A wheelchair's removable battery (3.3 kg, 174 x 68 mm at its foot) stands between the rear wheels, leaning 30 degrees forward. This holder guides it onto its plug.

Datum: the middle of the battery's foot; "along" runs up the battery, "back" square to it.
- A level cross member, 44 mm wide, its middle 84 mm ahead and its edges rounded to 6 mm, with its top 35 mm above the datum. Four 4.2 mm tapping screws go straight down into it, 76 mm ahead and 60 and 104 mm to each side.
- Four-pole plug, 50 x 16 mm and 4.5 mm high, its base 6 mm below the foot; M3 screws 20 mm to one side and 17 to the other. The battery's socket stands 1.5 mm out of the foot.
- The supply lead's connector, 20 x 12 mm, must pass through the bottom.
- The battery's two spring clips, 14 mm wide and centred 7 back, catch 87.7 along and 98 to each side.
- Steps: 100 N. The plug must not carry the battery.
- Rain must drain. 3,000 a year; flame-retardant.

A cup, a flange and two catches in one piece call for a moulding; flame-retardant PC-ABS suits a part next to cells. Walls are 2.6 mm, and 3 mm in the ears.

The cup has 0.3 mm of play on each side at the foot and widens upward by its draft, so the battery finds its way. Its rim is cut level with the flange, which lies flat on the cross member.

Four ribs rise 6.5 mm from the floor to carry the battery. Ribs of 6 mm wouldn't keep it off the plug: the plug's top and the battery's socket would meet 1.5 mm below the foot, with no gap. The extra 0.5 mm is the gap. The battery's foot stands that much above the datum, so the windows in the ears sit 0.5 mm higher too, and the plug's contacts reach 0.5 mm less far into the socket. The floor has the plug's two screw holes, a 23 x 14 mm opening for the supply connector, and two 6 mm drains toward the front edge, which is the lowest because of the lean.

Two ears stand up to 100 mm along. A window in each ends just above the clips' catches, with about 0.3 mm of play. Slides form ears and windows. The flange's screw holes slant against the mould's opening, so they are drilled afterwards.

The model, in build123d:

```python
"""Dock."""

import math
from functools import cache
from build123d import *

def polar(centre, radius, angle):
    return (centre[0] + radius * math.cos(math.radians(angle)), centre[1] + radius * math.sin(math.radians(angle)))


def heading(start, end):
    return math.degrees(math.atan2(end[1] - start[1], end[0] - start[0]))


def oblong(length, width, radius, centre=(0, 0), angle=0):
    return [(*polar(polar(centre, u * length / 2, angle), v * width / 2, angle + 90), radius) for u, v in ((-1, -1), (1, -1), (1, 1), (-1, 1))]


def hole(at, along, d, depth, **more):
    """A hole from its mouth; depth is that of its full diameter."""
    return dict(at=tuple(at), along=tuple(along), d=d, depth=depth, **more)


def cored(at, along, d, depth, draft=0.5):
    """A hole that a pin of the mould forms."""
    return hole(at, along, d, depth, cored=True, draft=draft)


SIDES = (1, -1)  # left, right
DOWN = (0, 0, -1)
DRAFT, CORE_DRAFT, RIB = 1.5, 2.5, 3  # defaults, for die castings; this moulding gives its own
CLEAR = {3: 3.4, 4: 4.5, 5: 5.5, 6: 6.6, 8: 9}
MEMBER_H = 32
REAR_MEMBER = (572, 192)
BATTERY_FOOT = (656, 173)
BATTERY_LEAN = 30
BATTERY_W = 174
BATTERY_T = 68
CLIP_H = 14
CLIP_CATCH = 88
EAR_X, EAR_W, EAR_TOP = 95.7, CLIP_H + 2, 100  # the channel inside each ear
MEMBER_TOP = REAR_MEMBER[1] + MEMBER_H / 2
DOCK_WALL, DOCK_RESTS, PLUG_T, PLUG_SCREWS = 2.6, (-66, -44, 44, 66), 6, (-20, 17)  # the plug goes in one way only
PLUG_GAP = 0.5  # the ribs hold the battery this far above the datum, and its socket off the plug
DOCK_SCREWS, TAIL_SCREWS, PAN_POSTS = [[(s * x, y) for s in SIDES for x in pair] for pair, y in (((60, 104), 580), ((140, 184), REAR_MEMBER[0]), ((104, 176), 584))]
DRAIN_D = 6
DOCK_DRAINS = [(s * 81, -27) for s in SIDES]
SUPPLY_PLUG = (20, 12, 26, 44)


def outline(points, inset=0.0, least=0.4):
    """The wire of lines and tangent arcs that runs counter-clockwise through corners, (x, y, radius), moved inward by inset. A point with a fourth entry is the centre of an arc instead."""
    count, centres = len(points), [Vector(p[0], p[1]) for p in points]
    radii = [p[2] if len(p) > 3 else 0 for p in points]
    runs = []
    for i in range(count):
        step = centres[(i + 1) % count] - centres[i]
        way = step.normalized().rotate(Axis.Z, -math.degrees(math.asin((radii[(i + 1) % count] - radii[i]) / step.length)))
        runs.append((way, Vector(way.Y, -way.X), step.dot(way)))
    turns = [math.atan2(runs[i - 1][0].cross(runs[i][0]).Z, runs[i - 1][0].dot(runs[i][0])) for i in range(count)]
    wanted = [0 if radii[i] else points[i][2] * math.tan(abs(turns[i]) / 2) for i in range(count)]
    room = [0.96 * runs[i][2] / max(wanted[i] + wanted[(i + 1) % count], 1e-9) for i in range(count)]
    arcs = []
    for i in range(count):
        (before, out_before, _), (after, out_after, _) = runs[i - 1], runs[i]
        if radii[i]:
            centre, radius = centres[i], radii[i] - inset
        else:
            sign = math.copysign(1, turns[i])
            radius = sign * max(points[i][2] * min(1, room[i - 1], room[i]) - sign * inset, least if sign > 0 else 0.4)
            centre = centres[i] - (out_before + out_after) * ((inset + radius) / (1 + out_before.dot(out_after)))
        arcs.append((centre + out_before * radius, before, centre + out_after * radius))
    edges = []
    for i, (start, way, end) in enumerate(arcs):
        edges += [Edge.make_tangent_arc(start, way, end), Edge.make_line(end, arcs[(i + 1) % count][0])]
    return Wire(edges)


def drafted(points, start, end, draft=DRAFT, edge=0.0, inset=0.0, back=None, back_edge=0.0):
    """An outline drawn from its widest level, start, to end, where its edge is rounded; with back, to the other side as well."""
    levels = [start, end] if back is None else [back, start, end]
    solid = Solid.make_loft([Pos(0, 0, z) * outline(points, inset + abs(z - start) * math.tan(math.radians(draft)), 0.4 + max(edge, back_edge)) for z in levels], ruled=True)
    for z, radius in ((end, edge), (back, back_edge)):
        if radius:
            solid = solid.fillet(radius, solid.edges().filter_by_position(Axis.Z, z - 0.01, z + 0.01).filter_by(lambda e: abs((e @ 0).Z - (e @ 1).Z) < 1e-6))
    return solid


def turned(profile, angle=360):
    """A profile of (radius, z), turned about Z."""
    return Solid.revolve(Face(Wire.make_polygon([(r, 0, z) for r, z in profile])), angle, Axis.Z)


def rib(first, last, start, end, thick=RIB, draft=CORE_DRAFT):
    """A straight rib between two points, this thick at its crest, end."""
    root = thick / 2 + abs(end - start) * math.tan(math.radians(draft))
    across = Wire.make_polygon([(0, -root, start), (0, root, start), (0, thick / 2, end), (0, -thick / 2, end)])
    return Pos(*first) * Rot(0, 0, heading(first, last)) * Solid.extrude(Face(across), (math.dist(first, last), 0, 0))


def bores(holes):
    """What these holes take away."""
    solids = []
    for h in holes:
        r, deep = h.get("ream", h["d"]) / 2, h["depth"]
        mouth = h.get("tap", 2 * r) / 2
        sink = max(h.get("countersink", 0) / 2 - mouth, 0)
        profile = [(0, -1), (mouth + sink, -1), *([(mouth + sink, 0), (mouth, sink)] if sink else [])]
        if "tap" in h:
            profile += [(mouth, h["tap_depth"]), (r, h["tap_depth"])]
        if "ream" in h:
            profile += [(r, deep - 0.5), (h["d"] / 2, deep - 0.5)]
        if h.get("cored"):
            profile += [(r - deep * math.tan(math.radians(h.get("draft", 0))), deep), (0, deep)]
        else:
            profile += [(h["d"] / 2, deep), (0, deep if h.get("flat") else deep + 0.3 * h["d"])]
        solids.append(Plane(h["at"], z_dir=h["along"]) * turned(profile))
    return solids


BATTERY_PLACE = Pos(0, *BATTERY_FOOT) * Rot(90 + BATTERY_LEAN, 0, 0)  # Y runs up the battery, and Z forward
DOCK_PLACE = BATTERY_PLACE * Rot(-90, 0, 0)  # Z runs up the battery, and Y rearward
DOCK = oblong(BATTERY_W + 0.6, BATTERY_T + 0.6, 6)
DOCK_RIM, DOCK_FLARE = MEMBER_TOP + DOCK_WALL, 124 * math.tan(math.radians(0.5))
DOCK_DOWN = (DOCK_PLACE.inverse() * Pos(DOWN)).position - DOCK_PLACE.inverse().position
DOCK_HOLES = [*[hole((DOCK_PLACE.inverse() * Pos(*p, DOCK_RIM)).position, DOCK_DOWN, 4.8, DOCK_WALL + 1) for p in DOCK_SCREWS],
              *[cored((x, 0, -PLUG_T), DOWN, CLEAR[3], DOCK_WALL + 1) for x in PLUG_SCREWS], *[cored((*p, -PLUG_T), DOWN, DRAIN_D, DOCK_WALL + 1) for p in DOCK_DRAINS]]


def below_level(z):
    return DOCK_PLACE.inverse() * Solid.make_box(500, 500, 300, Plane((-250, 400, z - 300)))


def dock_ears(wall=0.0):
    return drafted(oblong(2 * (EAR_X + wall), EAR_W + 2 * wall, 1 + wall, (0, CLIP_H / 2)), EAR_TOP + (not wall), 1.5 - PLUG_T - wall, 0.5)


def ear_window(side):
    return Plane((side * (EAR_X - 2), CLIP_H / 2, CLIP_CATCH + PLUG_GAP - 8), x_dir=(0, 1, 0), z_dir=(side, 0, 0)) * drafted(oblong(EAR_W + 1.2, 18, 1), 50, 0, 1.2)


def dock_room(grow=0.0):
    return drafted(DOCK, 120, -PLUG_T, 0.5, 1, -DOCK_FLARE - grow)


@cache
def blank_dock():
    with BuildPart() as dock:
        add(drafted(DOCK, 120, -PLUG_T - DOCK_WALL, 0.5, 4, -DOCK_WALL - DOCK_FLARE) & below_level(DOCK_RIM))
        add([DOCK_PLACE.inverse() * drafted(oblong(228, 34, 8, (0, 587)), MEMBER_TOP, DOCK_RIM, 35, inset=-1), dock_ears(DOCK_WALL + 0.4)])
        for hollow in (dock_ears(), dock_room(), [ear_window(s) for s in SIDES]):
            add(hollow, mode=Mode.SUBTRACT)
        add([rib((x, -20), (x, 20), -PLUG_T - 1, PLUG_GAP, 1.6, 1) for x in DOCK_RESTS])  # the battery stands on these, not on its plug
        add(drafted(oblong(SUPPLY_PLUG[0] + 3, SUPPLY_PLUG[1] + 2, 3), 0, -PLUG_T - 4, 1), mode=Mode.SUBTRACT)  # the supply lead's plug passes it
    return dock.part


blank = blank_dock()
holes = DOCK_HOLES
datum = (0, 0)

with BuildPart() as piece, Locations((-datum[0], -datum[1])):
    add(blank)
    if holes:
        add(bores(holes), mode=Mode.SUBTRACT)

result = piece.part
```
